Design the lever that turns an actuator's stroke into finger movement on a hand exoskeleton. Index, middle and ring finger use the same one: 72 a year.

Datum is its pivot, at the open hand.
- Pivot: 4.7 mm barrel in a fork 6 mm wide. Behind the pivot the fork has a bridge, its top 2.8 mm below the axis and starting 5 mm behind it. The lever must come to rest on this bridge.
- Link: another 4.7 mm barrel and 6 mm fork, 51.8 mm ahead and 5 mm above.
- Actuator: its rod pin is 11 mm ahead and 14 mm below. A steel clevis, 8 mm long, 8.6 mm wide and 0.8 mm thick, carries the pin. Its flat top lies 10 mm above the pin, with a 3.2 mm hole for an M3 screw.

The rod gives 40 N both ways, and up to 50 N before its control stops it. With the hand closed, 50 N puts 17 N on the link pin, square to the lever. The lever turns through about 40 degrees.

Here bending decides the shape. At the knee, 30 mm from the link pin, the lever is 5.4 mm thick and about 6.9 mm deep: 17 × 30 / 43 mm³ = 11.9 MPa, and I estimate 15 MPa at the clevis's screw. Printed PETG takes 35 MPa along its layers, so the lever is printed solid on its side and both eyes are then drilled. From the knee it tapers towards the link.

The 5.4 mm thickness leaves 0.3 mm a side in both forks. Over the clevis the lever deepens to 10 mm. A 4 mm hole for a heat-set insert would leave only 0.7 mm a side there, so a boss 8.6 mm across surrounds it and runs out in a cone.

The clevis sits in a notch 0.8 mm deep with 0.15 mm of play at each end, so its lips only keep the clevis from turning. The screw has just 0.1 mm of play in the clevis's hole, and takes the rod's thrust as well as the tipping. The thrust puts 50 N / (4 × 5.7 mm²) = 2.2 MPa on average on the plastic round the insert. The tipping, held between the screw and the clevis's end 4 mm away, pulls at the insert with about 50 N × 10 mm / 4 mm = 125 N: 125 N / (π × 4 × 5.7 mm²) = 1.7 MPa in shear. The plastic bears both easily. A heel reaches 8.4 mm behind the pivot, with its sole 2.8 mm below the axis, and lands flat on the bridge.

The part in CadQuery (millimetres):

```python
"""Lever."""

import math
import cadquery as cq

M3_RUN = 3.2
INSERT_D = 4
LEAD_IN = 0.3
LEVER_L = 52
LEVER_RISE = 5.5
LEVER_T = 5.4
LEVER_HUB_R, LEVER_TIP_R, LEVER_NECK = 4.2, 4.8, 4.6
LEVER_SEAT, LEVER_BACK, LEVER_SOLE = -4, 6, -2.8
SEAT_W, SEAT_LIP, SEAT_INSERT = 8.6, 1.4, 5.7  # a boss round the brass insert of the clevis's screw
LEVER_HEEL = 8.4  # lands on the fork's bridge at the open hand
ROD_PIN = (-11, -14)  # the actuator's, from the pivot: x runs back, z up
EYE_D = 4.8
CLEVIS_T = 0.8
CLEVIS_L = 8


def sin(a):
    return math.sin(math.radians(a))


def cos(a):
    return math.cos(math.radians(a))


def tan(a):
    return math.tan(math.radians(a))


def lever_tip(rise):
    return (-LEVER_L * cos(rise), LEVER_L * sin(rise))


rise = LEVER_RISE

(tip_x, tip_z), seat_x, half = lever_tip(rise), ROD_PIN[0], CLEVIS_L / 2 + 0.15
knee = (seat_x - 11, (11 - seat_x) * tan(rise) - LEVER_NECK / 2 - 0.5)
lips = LEVER_SEAT - CLEVIS_T

side = cq.Workplane("XZ", origin=(0, LEVER_T / 2, 0))
lever = (
    side.polyline([
        (tip_x, tip_z + LEVER_NECK / 2), (tip_x, tip_z - LEVER_NECK / 2), knee,
        (seat_x - half - SEAT_LIP, lips), (seat_x + half + SEAT_LIP, lips), (-2, LEVER_SOLE),
        (LEVER_HEEL, LEVER_SOLE), (LEVER_HEEL, LEVER_SOLE + 1.5), (2, 3.4),
        (seat_x + half + 1, 3.8), (seat_x + half, LEVER_BACK), (seat_x - half, LEVER_BACK),
    ])
    .close()
    .extrude(LEVER_T)
    .edges(cq.selectors.NearestToPointSelector((knee[0], 0, knee[1])))
    .fillet(10)
)
hub = cq.Workplane("XZ", origin=(0, LEVER_T / 2, 0)).circle(LEVER_HUB_R).extrude(LEVER_T)
tip = cq.Workplane("XZ", origin=(tip_x, LEVER_T / 2, tip_z)).circle(LEVER_TIP_R).extrude(LEVER_T)
# the clevis is keyed in this notch
notch = cq.Workplane("XY").box(2 * half, 2 * LEVER_T, 2).translate((seat_x, 0, LEVER_SEAT - 1))
seat = (
    cq.Workplane("XZ", origin=(seat_x, 0, LEVER_SEAT))
    .polyline([
        (0, 0), (SEAT_W / 2, 0), (SEAT_W / 2, SEAT_INSERT),
        (LEVER_T / 2 - 0.2, LEVER_BACK - LEVER_SEAT - 1), (0, LEVER_BACK - LEVER_SEAT - 1),
    ])
    .close()
    .revolve(360, (0, 0), (0, 1))
)
lever = lever.union(hub).union(tip).cut(notch).union(seat)

# the eyes, with a lead-in on the +y side
lever = (
    lever.copyWorkplane(cq.Workplane("ZX", origin=(0, LEVER_T / 2, 0)))
    .pushPoints([(0, 0), (tip_z, tip_x)])
    .cskHole(EYE_D, EYE_D + 2 * LEAD_IN, 90)
)
# the clevis's insert and the run of its screw, from below
under = cq.Workplane("YX", origin=(0, 0, LEVER_SEAT))
lever = (
    lever.copyWorkplane(under)
    .pushPoints([(0, seat_x)])
    .cskHole(INSERT_D, INSERT_D + 2 * LEAD_IN, 90, depth=SEAT_INSERT + 0.5)
    .copyWorkplane(under)
    .pushPoints([(0, seat_x)])
    .hole(M3_RUN)
)

result = lever
```
